Each wheel of a small tracked rover is bolted to a skirt of bare aluminium sheet, and something has to hold it off by the right distance. That is this part. It goes on the axle screw, between skirt and bearing.

From the skirt's outer face to the bearing's face is 6.0 mm. The bearing is a 684: 4 mm bore, inner ring 5.6 mm across, outer ring from 7.5 to 9 mm. Between them lies a shield, 0.3 mm below the face, that turns with the outer ring. The inner ring stands still and the outer one turns with the wheel. The screw is M4. At some wheels it passes a 4.5 mm hole in the skirt; at others it passes a slot 4.5 mm wide and 10.5 mm long.

The nut clamps the stack with about 1 kN. Mud and water reach the part. We need 30 a year.

The two ends want opposite things. At the bearing, only the inner ring may be touched, so a nose 6 mm in diameter and 1.5 mm long stays inside the 7.5 mm edge of the turning ring and clears the sunken shield by 0.3 mm. At the skirt, 6 mm would leave only 0.75 mm on each side of the 4.5 mm slot, so the body is 10 mm across.

The length is 6.0 mm over all, with a 4.2 mm bore that passes the M4 screw.

The nose presses on a ring of 5.6 by 4.2 mm, or 10.8 mm². At 1 kN that is 93 MPa, too much for a plastic spacer but not for brass C360, which also does not rust. Wet brass does eat into bare aluminium, though, so once the nut is tight, silicone grease goes round the spacer's foot and into the open ends of the slot; mineral grease would swell the EPDM tyres close by.

It is turned from bar, and the parted end is faced because it seats on the skirt and sets the wheel square.

The part in CadQuery (millimetres):

```python
"""Axle spacer. Its nose bears on the bearing's inner ring only."""

import cadquery as cq

PLATE_W = 156
SHEET_T, BEND_R = 2, 2
BEND_OUT = BEND_R + SHEET_T
SKIRT_Y = PLATE_W / 2 + BEND_OUT  # outer face
TRACK_Y = 108
WHEEL_W = 40
WHEEL_Y = TRACK_Y - WHEEL_W / 2  # inner face
TUBE_D = 6
TUBE_BORE = 4.2
SPACER_D, SPACER_L, SPACER_NOSE = 10, WHEEL_Y - SKIRT_Y, 1.5

spacer = (
    cq.Workplane("XY")
    .circle(SPACER_D / 2)
    .extrude(SPACER_L - SPACER_NOSE)
    .edges("%CIRCLE")
    .chamfer(0.3)
    .union(cq.Workplane("XY").circle(TUBE_D / 2).extrude(SPACER_L))
    .faces(">Z")
    .workplane()
    .hole(TUBE_BORE)
)

result = spacer
```
